The last stage of a wheel gearbox needs a planet wheel; three share the load, so 30,000 a year.

It meshes with a sun of 14 teeth (shift +0.22, tip 9.8 mm, root 7.16 mm, teeth thinned by 0.045) and a ring of 46 teeth (shift +0.2, tip 27, root 29.2, tooth spaces widened by 0.02). Both are module 0.6 at 20°, and its axis is 9.1 mm from theirs. It turns on a hardened pin of 4.01 mm at up to 86 rpm, in grease. Measured from the carrier's face, the pin ends at 8.0, with a 0.4 mm chamfer, and a thrust washer stands at 8.7.

When the wheel jams, the pin carries 824 N, half from each mesh. Wheel load can push the carrier 0.07 mm off the ring's axis, and the teeth mustn't bind then.

Half the gap between ring and sun, (46 - 14) / 2, gives 16 teeth. At 412 N a mesh and 8.5 mm of width the roots see about 412 / (8.5 × 0.6) × 2.7 = 218 MPa, so the wheel is 16MnCr5, hobbed and case-hardened, with fully rounded roots. The width leaves 0.2 mm of end play in all.

A shift of -0.03 and teeth thinned by 0.02 mm give play in both meshes, for the carrier's offset. The 10.75 mm tip clears the roots of ring and sun by 0.12 mm or more when centred, and the ring's by 0.05 mm at full offset.

The bore is ground to 4.04 mm and runs straight on the pin with 0.03 mm of play. Between the chamfers of bore and pin it bears 824 / (4 × 7.2) = 29 MPa, at low speed, so there is no bush. 2 mm of steel remain between bore and tooth root.

CAD program (FreeCAD, mm):

```python
"""Third planet. z = 0 is its end toward the carrier, 0.1 mm off the carrier's face."""

import math
import FreeCAD as App
import Part
from FreeCAD import Vector

EDGE = 0.3
MODULE, PRESSURE_ANGLE, DEDENDUM, ROOT_ROUND = 0.6, 20, 1.25, 0.32
STEEL_BACKLASH = 0.02
PLANET = {1: (19, -0.13, 12.4), 2: (17, 0.24, 11.6), 3: (16, -0.03, 10.75)}
PLANET_W = {1: 8, 2: 12, 3: 8.5}  # by stage; this wheel is the third
PLANET_BORE = {1: 4.09, 2: 4.07, 3: 4.04}


def polar(radius, angle):
    return Vector(radius * math.cos(math.radians(angle)), radius * math.sin(math.radians(angle)), 0)


def chamfered(corners):
    """Corners (diameter, z), or (diameter, z, chamfer), as plain points."""
    points = []
    for k, (d, z, *size) in enumerate(corners):
        for other in (corners[k - 1], corners[(k + 1) % len(corners)]) if size else ():
            share = size[0] / math.hypot((other[0] - d) / 2, other[1] - z)
            points.append((d + (other[0] - d) * share, z + (other[1] - z) * share))
        if not size:
            points.append((d, z))
    return points


def half_section(*corners):
    points = [Vector(d / 2, 0, z) for d, z in chamfered(corners)]
    return Part.Face(Part.makePolygon(points + points[:1]))


def ring_section(bore, outside, start, end, chamfer=None):
    size = (chamfer,) if chamfer else ()
    return half_section((bore, start, *size), (outside, start, *size), (outside, end, *size), (bore, end, *size))


def root_d(teeth, shift):
    return MODULE * (teeth + 2 * shift - 2 * DEDENDUM)


def tooth_flank(teeth, shift, root, tip, backlash, shares=(0, 0.45, 0.75, 1)):
    """Root, and places on the involute up to the tip, as (radius, angle from the tooth's middle)."""
    alpha = math.radians(PRESSURE_ANGLE)
    base = MODULE * teeth / 2 * math.cos(alpha)
    at_base = (math.pi / 2 + 2 * shift * math.tan(alpha) - backlash / MODULE) / teeth + math.tan(alpha) - alpha
    first, last = (math.sqrt(max((d / 2 / base) ** 2 - 1, 0)) for d in (root, tip))
    rolls = [first + (last - first) * share for share in shares]
    flank = [(base * math.hypot(1, roll), math.degrees(at_base - roll + math.atan(roll))) for roll in rolls]
    return [(root / 2, flank[0][1]), *flank]


def gear_outline(teeth, shift, tip, backlash, root=None):
    """An involute spur gear with a tooth on +x. Its roots are fully rounded, unless a root circle is given."""
    foot, *flank = tooth_flank(teeth, shift, root or root_d(teeth, shift) + 2 * ROOT_ROUND, tip, backlash)
    bottom, step = (root or root_d(teeth, shift)) / 2, 360 / teeth
    edges = []
    for middle in (step * k for k in range(teeth)):
        sides = []
        for side in (-1, 1):
            places = [polar(r, middle + side * angle) for r, angle in flank]
            spline = Part.BSplineCurve()
            spline.interpolate(places)
            rising = [spline.toShape()]
            if flank[0][0] - foot[0] > 1e-6:
                rising = [Part.LineSegment(polar(foot[0], middle + side * foot[1]), places[0]).toShape(), *rising]
            sides.append(rising)
        tip_start, tip_end = (polar(flank[-1][0], middle + side * flank[-1][1]) for side in (-1, 1))
        tip_arc = Part.Arc(tip_start, polar(tip / 2, middle), tip_end).toShape()
        root_arc = Part.Arc(polar(foot[0], middle + foot[1]), polar(bottom, middle + step / 2), polar(foot[0], middle + step - foot[1])).toShape()
        edges += [*sides[0], tip_arc, *reversed(sides[1]), root_arc]
    return Part.Face(Part.Wire(edges))


stage = 3
backlash = STEEL_BACKLASH

wheel = gear_outline(*PLANET[stage], backlash).extrude(Vector(0, 0, PLANET_W[stage]))
ring = ring_section(PLANET_BORE[stage], PLANET[stage][2] + 0.2, 0, PLANET_W[stage], EDGE).revolve(Vector(0, 0, 0), Vector(0, 0, 1), 360)
# Half a tooth round, so that the ring's seam lies in a gap
ring = ring.rotated(Vector(0, 0, 0), Vector(0, 0, 1), 180 / PLANET[stage][0])

result = wheel.common(ring)
Part.show(result)
```
